A drone measures distance with two small cameras and is piloted by a third. All three must keep their alignment behind the windows of a nylon head, through sun, cold and rotor vibration.

Positions are (across, up) from the centre of the head's face, in the mounting plane:

- Cameras: 19 mm square, 8 g each, at (-22, 20), (22, 20) and (0, -14). Each has two M2 threads on a diagonal, 6.5 mm across and 6.5 mm up or down from its middle: upper right and lower left, seen from the front of the head. A 2 mm lead leaves the middle of its back.
- Head: three posts with M3 threads at (-24, -14), (24, -14) and (0, 22), screwed from behind.
- The head is about 85 mm wide inside at this depth.
- 60 a year.

Alignment is the whole job, so all three cameras go on one flat plate rather than on separate nylon bosses. Over the 44 mm between the stereo pair, 30 K moves nylon by about 0.13 mm and aluminium by 0.03 mm.

The plate is 2 mm 5052 sheet, 66 x 58 mm, which leaves nearly 10 mm at each side inside the head. Every feature is a through cut, so laser cutting finishes the shape in one step, followed by tumbling and anodising.

Each camera has an 8 mm hole behind it for its lead and two 2.4 mm screw holes. Three 3.4 mm holes meet the head's posts. Three points cannot rock, so the posts don't bend the plate as it is screwed down. A 54 x 9 mm slot lies between the upper pair and the lower camera.

The part in build123d (millimetres):

```python
"""Camera bar. Keeps the stereo pair and the piloting camera in line."""

from build123d import *

SIDES = (1, -1)
CLEAR = {2: 2.4, 2.2: 2.6, 2.5: 2.9, 3: 3.4, 4: 4.5, 6: 6.6}  # clearance holes by screw size
EYES = ((-22, 20), (22, 20), (0, -14))
EYE_SCREW = 6.5
BAR_T = 2
BAR_POSTS = ((-24, -14), (24, -14), (0, 22))
BAR_SIZE = (66, 58)
BAR_LEAD_D = 8
EYE_SCREWS = [(x + s * EYE_SCREW, y + s * EYE_SCREW) for x, y in EYES for s in SIDES]

with BuildPart() as bar:
    with BuildSketch():
        with Locations((0, 3)):
            RectangleRounded(*BAR_SIZE, 5)
        with Locations(*EYES):
            Circle(BAR_LEAD_D / 2, mode=Mode.SUBTRACT)
        with Locations(*EYE_SCREWS):
            Circle(CLEAR[2] / 2, mode=Mode.SUBTRACT)
        with Locations(*BAR_POSTS):
            Circle(CLEAR[3] / 2, mode=Mode.SUBTRACT)
        with Locations((0, 3)):
            SlotOverall(54, 9, mode=Mode.SUBTRACT)
    extrude(amount=BAR_T)

result = bar.part
```
